An electric arm hangs ahead of an underwater vehicle's bow, and this part joins its first joint to the vehicle. Datum: the joint's vertical axis in plan (x forward, y to port) and the floor's top face.

- Floor: plastic, 25 thick, front edge at x -95. Four holes for M10 from below at x -130, y -155, -88, -21 and 46.
- Deck underside is 355 above the floor. A post 325 long, 60 × 20 in section, comes down from it at x -130, y -198, with M8 threads in its foot at x -148 and -112.
- Joint housing: upright flat at x -44, in a groove 32.2 high and 4 deep, centred 53 above the floor. Four M6 threads, ±12 across and ±8 in height.
- Vehicle side at y -210.
- Load at the flat: 160 N m when the arm jams at full stretch, and 270 N down.
- Salt water; ten a year.

The arm pulls on a plastic floor, so the load has to spread and part of it should go up to the deck. I mill one anodised 6061 block from above and below.

The foot is 30 thick, which fills the height left under the post. It runs along the bow over all four M10, which screw into blind threads from below. Taken about the floor's front edge, 35 mm from the bolts, 174 N m pulls each with about 1.2 kN even if the post carries nothing. The post's two M8 heads are sunk 9 mm, so the foot lies flat.

Ahead of the floor an upstand, 70 wide and 21 thick, meets the joint. Its top 32 mm stands 5 proud and keys into the groove; the four M6 hold the moment, up to 3 kN each. Below this tongue the upstand is 16 thick: 160,000 / (70 × 16² / 6) = 54 MPa, which is modest.

CAD program (build123d, mm):

```python
"""Arm bracket. x = 0 is the foot's rear edge, 160 behind the joint's axis; y = 0 is on that axis, and z = 0 on the floor's top face."""

from collections import namedtuple
from math import acos, sin, tan
from build123d import *

WIDTH, SIDE_T = 940, 20
INNER = WIDTH / 2 - SIDE_T
FLOOR_Z = 30
FLOOR_T = 25
FLOOR_TOP = FLOOR_Z + FLOOR_T
SLEW_AT, SLEW_TOP = (790, -240), 193  # the slew joint, the arm's first: its axis in plan and its top, in the vehicle's own coordinates
BRACKET_X, BRACKET_L, BRACKET_Y, BRACKET_W, BRACKET_BASE = 630, 65, (2 - INNER, -175), 70, 30
BRACKET_BOLTS = [(660, -395 + 67 * k) for k in range(4)]
ARM_POST, ARM_POST_HOLES = (60, 20), 18  # ties the bracket to the deck
PAD_X, PAD_Z, PAD_L, PAD_HOLES, PAD_STEP, PAD_GRIP = 44, 85, 32, (12, 8), 5, 21
COARSE = {3: 0.5, 4: 0.7, 5: 0.8, 6: 1, 8: 1.25, 10: 1.5}
CLEAR = {3: 3.4, 4: 4.5, 5: 5.5, 6: 6.6, 8: 9, 10: 11}
X = Vector(1, 0, 0)
Z = Vector(0, 0, 1)
Bore = namedtuple("Bore", "at along d depth through pitch seat sink reamed", defaults=(False, 0, None, 0, False))


def clear(at, along, m, depth, **more):
    """Clearance hole right through, for a screw of size m."""
    return Bore(Vector(at), along, CLEAR[m], depth, True, **more)


def tapped(at, along, m, depth, through=False, pitch=None):
    return Bore(Vector(at), along, m, depth, through, pitch or COARSE[m])


def sink(holes):
    """Cuts a table of holes. A blind thread's core hole runs three pitches deeper."""
    tools = []
    for h in holes:
        mouth = Plane(h.at, z_dir=h.along)
        tools.append(Solid.make_cylinder(h.d / 2, h.depth, mouth))
        if h.pitch and not h.through:
            tools.append(Solid.make_cylinder((h.d - h.pitch) / 2, h.depth + 3 * h.pitch, mouth))
        if h.seat:
            tools.append(Solid.make_cylinder(h.seat[0] / 2, h.seat[1], mouth))
        if h.sink:
            tools.append(Solid.make_cone(h.sink / 2 + 1, h.d / 2, (h.sink - h.d) / 2 + 1, mouth.offset(-1)))
    add(tools, mode=Mode.SUBTRACT)


def outline(points):
    """A face from its corners; a third number rounds that corner."""
    corners, ends, edges = [Vector(p[0], p[1]) for p in points], [], []
    for k, p in enumerate(points):
        here = corners[k]
        back, on = (corners[k - 1] - here).normalized(), (corners[(k + 1) % len(points)] - here).normalized()
        if len(p) > 2:
            half = acos(back.dot(on)) / 2
            run, crown = p[2] / tan(half), p[2] / sin(half) - p[2]
            ends.append((here + back * run, here + on * run, here + (back + on).normalized() * crown))
        else:
            ends.append((here, here, None))
    for k, (start, end, crown) in enumerate(ends):
        edges.append(Edge.make_line(ends[k - 1][1], start))
        if crown is not None:
            edges.append(Edge.make_three_point_arc(start, crown, end))
    face = Face(Wire(edges))
    return face if face.normal_at().Z > 0 else -face


def slab(x0, x1, y0, y1, z0, z1, mode=Mode.ADD):
    add(Solid.make_box(abs(x1 - x0), abs(y1 - y0), abs(z1 - z0), Plane((min(x0, x1), min(y0, y1), min(z0, z1)))), mode=mode)


def point(place, at):
    return Plane(place).from_local_coords(Vector(at))


BRACKET = Pos(BRACKET_X, SLEW_AT[1], FLOOR_TOP)
POST = Pos(BRACKET_X + ARM_POST[0] / 2, BRACKET_Y[0] + ARM_POST[1] / 2, FLOOR_TOP + BRACKET_BASE)


def spots(places, holes):
    """The plan positions of holes in placed pieces."""
    return [(round(q.X, 2), round(q.Y, 2)) for place in places for q in (point(place, h.at) for h in holes)]


BRACKET_FACE, BRACKET_PAD_Z = SLEW_AT[0] - PAD_X - BRACKET_X, SLEW_TOP - PAD_Z - FLOOR_TOP
BRACKET_FOOT = [tapped((x - BRACKET_X, y - SLEW_AT[1], 0), Z, 10, 20) for x, y in BRACKET_BOLTS]
BRACKET_PAD = [clear((BRACKET_FACE, a * PAD_HOLES[0], BRACKET_PAD_Z + b * PAD_HOLES[1]), -X, 6, PAD_GRIP) for a in (-1, 1) for b in (-1, 1)]
POST_GRIP = 21
POST_FOOT = [tapped((s * ARM_POST_HOLES, 0, 0), Z, 8, 21.5) for s in (-1, 1)]
BRACKET_POST = [clear((*p, 0), Z, 8, BRACKET_BASE, seat=(14, BRACKET_BASE - POST_GRIP)) for p in spots([BRACKET.inverse() * POST], POST_FOOT)]


def bracket_plan():
    """The foot runs along the bow from the post, and reaches forward to the slew joint's pad."""
    (out, inboard), half, wall = (y - SLEW_AT[1] for y in BRACKET_Y), BRACKET_W / 2, BRACKET_FACE - PAD_GRIP
    return outline([(0, out, 3), (BRACKET_L, out, 3), (BRACKET_L, -inboard, 20), (wall - 5, -half, 12), (BRACKET_FACE, -half), (BRACKET_FACE, half),
                    (wall - 5, half, 12), (BRACKET_L - 5, inboard, 5), (0, inboard, 3)])


low, high = BRACKET_PAD_Z - PAD_L / 2, BRACKET_PAD_Z + PAD_L / 2
with BuildPart() as part:
    extrude(bracket_plan(), high)
    slab(0, BRACKET_FACE - PAD_GRIP, -WIDTH, WIDTH, BRACKET_BASE, high, Mode.SUBTRACT)
    slab(BRACKET_FACE - PAD_STEP, BRACKET_FACE, -WIDTH, WIDTH, 0, low, Mode.SUBTRACT)
    sink(BRACKET_FOOT + BRACKET_POST + BRACKET_PAD)

result = part.part
```
